A light mast on a robot's elbow carries the torch's hose pack over the forearm. Its boom, a 20 mm square steel tube, must be held above a steel foot plate, and this piece goes between them.

Measure from the forearm's roll axis. The foot's top is 77 mm above it and runs 50 mm along the boom. The forearm turns underneath the boom and sweeps a circle of 75 mm radius; leave at least 15 mm of air. The boom lies 4° askew to the foot. Two M8 screw heads, 13 mm across, stand on the foot 32 mm apart, both to the right of the boom, the nearer one 22 mm from its centre line. A key must reach them.

The hose pack can tug at the boom's front end with 100 N, 350 mm ahead of this piece's middle. The mast is welded into one unit and painted. 300 a year.

A short block of 20 mm square S235 bar, sawn 40 mm long, is all this needs. It welds readily to foot and boom, and sawing leaves nothing else to machine.

The height comes from the forearm. A boom laid straight on the foot would clear the sweep by only 77 − 75 = 2 mm. The bar's 20 mm raises that to 22 mm.

The width matches the boom, so the weld runs along flush sides and the screw heads beside it stay within reach of a key. The 40 mm length fits the 50 mm foot with room for a weld at each end, also with the block turned 4° to follow the boom.

Length also resists the tug: 100 N at 350 mm is 35 N m, which the end welds take as a couple of 35 / 0.04 = 0.9 kN. That is little for a fillet 20 mm long.

CAD program (build123d, mm):

```python
"""Mast riser. It stands on the foot at z = 0, 77 mm above the forearm's roll axis; y runs along the boom."""

import math
from build123d import *

def level(z, x=0, y=0, way=1):
    """A face that looks up (1) or down (-1)."""
    return Plane((x, y, z), x_dir=(way, 0, 0), z_dir=(0, 0, way))


MAST_TUBE = 20
RISER_LONG, RISER_HIGH = 40, 20


def outline(points):
    """A sketch through corners (x, y) or (x, y, radius)."""
    if sum(a[0] * b[1] - b[0] * a[1] for a, b in zip(points, [*points[1:], points[0]])) < 0:
        points = points[::-1]
    with BuildSketch(mode=Mode.PRIVATE) as sketch:
        Polygon(*[p[:2] for p in points], align=None)
        for x, y, radius in (p for p in points if len(p) > 2 and p[2]):
            fillet(sketch.vertices().sort_by_distance((x, y, 0))[0], radius)
    return sketch.sketch


def oblong(x0, x1, y0, y1, radius=0):
    return [(x0, y0, radius), (x1, y0, radius), (x1, y1, radius), (x0, y1, radius)]


def centred(wide, high, radius=0):
    return oblong(-wide / 2, wide / 2, -high / 2, high / 2, radius)


def pad(shape, face, high, taper=0, mode=Mode.ADD):
    """Extrudes corners or a sketch from a face; a negative height goes into it."""
    sketch = outline(shape) if isinstance(shape, list) else shape
    return extrude(face * sketch, abs(high), dir=face.z_dir * math.copysign(1, high), taper=taper, mode=mode)


with BuildPart() as riser:
    pad(centred(MAST_TUBE, RISER_LONG), level(0), RISER_HIGH)

result = riser.part
```
